A robot's wheel has its motor inside. This cover closes the side towards the chassis and carries one of the wheel's two bearings. Sizes are about the axle, with z from the tyre's middle towards the chassis.

- Rim: bore 106, outside 118, end face at z 19.5, six M3 threads at radius 56.
- The magnet ring in the rim, 97 inside, ends at z 16. The cover keeps it from sliding out.
- The stator is 96 across. Its winding reaches z 17.3 between radii 35 and 46.
- Bearing 35 × 10, inner end at z 8. Its outer ring turns with the wheel under a steady load.
- Shaft seal 25 × 4, outside the bearing.
- Encoder ring, bore 42.04, from z 8.5 to 16.1, bonded on.
- The chassis begins at z 27.
- 250 N on the wheel, 750 N over bumps; 110 rpm; mopped floors.
- 300 pieces a year.

The magnets run only 0.5 mm from the stator, so the bearing must be true to the rim. I turn the cover from 6061-T6 and cut the spigot and the bearing seat in one chucking.

The spigot is 105.9 across in the 106 bore and ends at z 16.1, which leaves the magnet ring 0.1 of play. The seat is 34.98 for a 35 bearing: the outer ring turns under the load and would creep in a loose one. Behind it the bore steps down to 25 for the seal, and that step backs up the bearing. A sharp mouth at z 22.5 can cut the seal's rim as it is pressed in, so the seal's bore has a 0.5 mm lead-in there; with the seal flush, 3.5 of its 4 mm still grip.

A 42 mm boss round the seat also centres the encoder ring. At z 16.1 the web would hit the winding, so a ring 1.9 deep is turned out to z 18, which clears it by 0.7. The flange is 3 thick and ends at z 22.5, so low screw heads still clear the chassis. Anodising protects it from mop water, with the fits masked.

The part in CadQuery (millimetres):

```python
"""Hub cover."""

import cadquery as cq

CLEARANCE = {2.9: 3.2, 3: 3.4, 4: 4.5, 5: 5.5, 6: 6.6, 8: 9, 10: 10.5}
LEAD_IN = 0.5
BEARING_FIT = 0.01
RIM_D, RIM_BORE, RIM_W = 118, 106, 39
MAGNET_W = 32
COVER_T, HUB_D, HUB_SCREW_R, HUB_SCREWS = 3, 42, 56, 6
COVER_FACE = RIM_W / 2 + COVER_T
BEARING_D = 35
BEARING_W = 10
BEARING_AT = 8
SEAL_D = 25
WINDING_ROOM = (33.5, 48.5)
WINDING_CLEAR = 18

SPIGOT_R, SPIGOT_Z = RIM_BORE / 2 - 0.05, MAGNET_W / 2 + 0.1  # this spigot and the one on the wheel's other cover hold the magnet ring between them
COVER_OUTSIDE = [(HUB_D / 2 - LEAD_IN, BEARING_AT), (HUB_D / 2, BEARING_AT + LEAD_IN), (HUB_D / 2, SPIGOT_Z), (SPIGOT_R - LEAD_IN, SPIGOT_Z),
                 (SPIGOT_R, SPIGOT_Z + LEAD_IN), (SPIGOT_R, RIM_W / 2), (RIM_D / 2, RIM_W / 2), (RIM_D / 2, COVER_FACE)]
HOUSING_R = BEARING_D / 2 - BEARING_FIT  # N7: the outer ring turns under the load; the bearings are sealed, with C3 play
COVER_INSIDE = [(HOUSING_R + LEAD_IN, BEARING_AT), (HOUSING_R, BEARING_AT + LEAD_IN), (HOUSING_R, BEARING_AT + BEARING_W),
                (SEAL_D / 2, BEARING_AT + BEARING_W), (SEAL_D / 2, COVER_FACE - LEAD_IN), (SEAL_D / 2 + LEAD_IN, COVER_FACE)]


def hub_cover():
    cover = (
        cq.Workplane("XZ")
        .polyline(COVER_OUTSIDE + COVER_INSIDE[::-1])
        .close()
        .revolve(360, (0, 0, 0), (0, 1, 0))
    )
    winding_groove = (
        cq.Workplane("XY", origin=(0, 0, SPIGOT_Z))
        .circle(WINDING_ROOM[1])
        .circle(WINDING_ROOM[0])
        .extrude(WINDING_CLEAR - SPIGOT_Z)
    )
    return (
        cover.cut(winding_groove)
        .faces(">Z")
        .workplane(origin=(0, 0, 0))
        .polarArray(HUB_SCREW_R, 0, 360, HUB_SCREWS)
        .hole(CLEARANCE[3], COVER_T)
    )


result = hub_cover()
```
